Please design the cap that clamps the outer rings of a ball screw's thrust bearings in their housing. Depths are from the housing's end face, which the carriage approaches to 4 mm in an overrun, so nothing may stand out beyond it. The housing has a recess 46 across and 5 deep, then a 28 mm bore. The outer ring's face lies 7 deep, and may lie a few tenths deeper, since bearing widths vary. Ring contact is available from 23 to 28 across. Four M3 threads in the recess's floor lie on a 36 circle. Through the middle turns a collar 16 across; the bearing's inner ring, 17.1 across, turns level with the outer ring's face and must not be touched. The screw pushes on the cap with a rated 1,357 N. Some dust gets in, and the bearings have their own seals. 1,200 a year.

The cap has to press on the ring, never on the housing. So its flange is 4.2 thick in a recess 5 deep, which leaves 0.8 mm to take up narrow bearings. The spigot, 27.95 across, brings the total length to 7.

The thrust puts 340 N on each of four M3 screws, about 67 MPa. Tightened to 1 N m, each already pulls with about 1,700 N, so the ring stays clamped; both together make at most 2,040 N, or 406 MPa, which class 8.8 holds. The flange hangs clear of the housing, so the tightening bends it too. From the screws to the ring is a lever of some 5 mm, and four times 2,040 N on it bends the flange with about 160 MPa. Cold-drawn free-cutting steel, which yields at about 300 MPa, carries that, and it turns quickly from bar. Spigot and bore are cut in one chucking, so they run true to each other; the screw holes follow in a jig, and the piece is blackened.

The bore is 16.5, a gap of 0.25 mm round the collar that keeps coarse dirt out without rubbing. A relief 24 across and 1 deep clears the inner ring and leaves the spigot's rim on the outer one. The flange is 45 across, and countersunk heads keep its face flush.

The model, in build123d:

```python
"""Bearing cap."""

from math import cos, radians, sin
from build123d import *

CLEARANCE = {3: 3.4, 4: 4.5, 5: 5.5}
COUNTERSINK_M3 = 6.72  # ISO 10642
EDGE = 0.4  # chamfer on edges and hole mouths
DEBURR = 0.3  # chamfer on the edges of inner pieces
AXIS_Z = 46
PILOT_PLAY = 0.05  # taken off spigots
THRUST_BEARING = dict(bore=12, ring=17.1, outside=28)  # 7001
CAP_D, CAP_L, CAP_T, CAP_PCD = 45, 7, 4.2, 36
CAP_BORE, CAP_RELIEF_D, CAP_RELIEF = 16.5, 24, 1  # gap seal round the collar, clear of the inner ring
DOWN = (Align.CENTER, Align.CENTER, Align.MAX)


def bolt_circle(diameter, angles=(45, 135, 225, 315), height=AXIS_Z):
    """Centres of holes on a circle round (0, height); the cap is drawn about its own axis, at height 0."""
    return [(diameter / 2 * cos(radians(a)), height + diameter / 2 * sin(radians(a))) for a in angles]


def facing(way, points):
    """Places on a face that looks that way."""
    return Locations(*[Plane(point, z_dir=way).location for point in points])


def drilled(diameter, depth, mouth=0):
    Cylinder(diameter / 2, depth, align=DOWN, mode=Mode.SUBTRACT)
    if mouth:
        Cone(diameter / 2, diameter / 2 + mouth, mouth, align=DOWN, mode=Mode.SUBTRACT)


with BuildPart() as cap:
    Cylinder(CAP_D / 2, CAP_T, align=DOWN)
    chamfer(cap.edges().filter_by(GeomType.CIRCLE), EDGE)
    Cylinder((THRUST_BEARING["outside"] - PILOT_PLAY) / 2, CAP_L, align=DOWN)
    chamfer(cap.edges().sort_by(Axis.Z)[0], DEBURR)
    drilled(CAP_BORE, CAP_L, DEBURR)
    with facing((0, 0, -1), [(0, 0, -CAP_L)]):
        drilled(CAP_RELIEF_D, CAP_RELIEF)
    with Locations(*bolt_circle(CAP_PCD, height=0)):
        drilled(CLEARANCE[3], CAP_T, (COUNTERSINK_M3 - CLEARANCE[3]) / 2)

result = cap.part
```
